Needed: a blade for the two-bladed propellers of a spraying drone that turn anticlockwise, seen from above.

- The two blades of a rotor together lift 90 N at 2,400 rpm and 216 N at 3,700.
- Each swings on an upright 8 mm bolt, 44 from the rotor's axis, between two washers 6 mm apart.
- The hub's middle block ends 16 mm inboard of the bolt's axis. The blade must swing at least 90 degrees either way for packing.
- The neighbouring rotor's axis is 990 away, and the two discs keep 100 mm apart.
- It meets spray, dust and an occasional stalk, and crews replace it in the field.
- Blades of a pair must match closely in weight.
- 4,000 a year.

I take the tip to 388 from the bolt, radius 432, which leaves 126 between discs. The chord is widest, 63 mm, about a quarter of the way out. Twist falls from 22 degrees there to 9 at the tip, because the tip meets the air faster. Thickness goes from 5.4 to 1.9, and both edges keep a 0.8 mm land so that the mould fills.

It is moulded in glass-filled nylon, gated at the root; one mould repeats weight well enough for pairing.

At 3,700 rpm some 70 g at radius 190 pull with 2 kN. The root is 29 wide and 6 thick round an 8.2 hole, so the net section sees 16 MPa. Its round end has radius 14.5 and turns clear of the hub's block. The blade rises 11 mm toward its tip, so the pull works against the bending from lift. Strength at full thrust is to be proved on a stand.

CAD program (build123d, mm):

```python
"""Blade CCW."""

import math
from functools import cache
from build123d import *

def tan(angle):
    return math.tan(math.radians(angle))


PIVOT_D = 8
ROOT_W = 29
ROOT_T = 6
ROOT_L = 14
BLADE = (
    (10, 13, -13, 0, 0, 5.4),
    (37, 17, -20, 0.5, 10, 5.4),
    (64, 23, -29, 1.5, 20, 5.2),
    (91, 26, -32, 2.5, 22, 5),
    (118, 26.5, -31.5, 3.3, 20.5, 4.7),
    (145, 26.2, -30, 4, 18.7, 4.4),
    (172, 25.6, -27.8, 4.8, 17.1, 4.1),
    (199, 24.8, -25.2, 5.6, 15.7, 3.8),
    (226, 23.7, -22.4, 6.4, 14.5, 3.6),
    (253, 22.3, -19.5, 7.2, 13.4, 3.3),
    (280, 20.7, -16.5, 8, 12.4, 3),
    (307, 18.9, -13.4, 8.8, 11.5, 2.8),
    (334, 16.8, -10.2, 9.5, 10.7, 2.5),
    (361, 14.4, -6.8, 10.3, 10, 2.2),
    (388, 11.5, -3, 11, 9.3, 1.9),
)
BOTH = (1, -1)
AEROFOIL = ((0, 0, 0), (0.04, 0.4, 0.15), (0.13, 0.76, 0.41), (0.3, 1, 0.67), (0.55, 0.86, 0.67), (0.8, 0.48, 0.39), (1, 0, 0))
EDGE_LAND = 0.8


def mean_line(span, lead, trail, rise, angle, thickness):
    """Points (y, z) halfway between the faces; the camber runs out toward the root."""
    camber = (thickness - EDGE_LAND) * min(1, (span - BLADE[0][0]) / 50)
    across = [lead + (trail - lead) * along for along, _, _ in AEROFOIL]
    return [(y, rise + y * tan(angle) + camber * share) for y, (_, _, share) in zip(across, AEROFOIL)]


def blade_section(span, *sizes):
    middle = mean_line(span, *sizes)
    halves = [(EDGE_LAND + share * (sizes[-1] - EDGE_LAND)) / 2 for _, share, _ in AEROFOIL]
    with BuildLine(mode=Mode.PRIVATE) as outline:
        for side in BOTH:
            Spline(*((span, y, z + side * half) for (y, z), half in zip(middle, halves)))
        for y, z in (middle[0], middle[-1]):
            Line((span, y, z + EDGE_LAND / 2), (span, y, z - EDGE_LAND / 2))
    return Face(outline.wire())


@cache
def make_blade_ccw():
    """The two blades of a propeller are paired by weight to 0.1 g, and each rotor is balanced with them"""
    with BuildPart() as blade:
        loft([blade_section(*row) for row in BLADE])
        with BuildSketch():
            with Locations((ROOT_L / 2, 0)):
                SlotCenterToCenter(ROOT_L, ROOT_W)
        extrude(amount=ROOT_T / 2, both=True, taper=2)
        Cylinder(PIVOT_D / 2 + 0.1, ROOT_T, mode=Mode.SUBTRACT)
    return blade.part


result = make_blade_ccw()
```
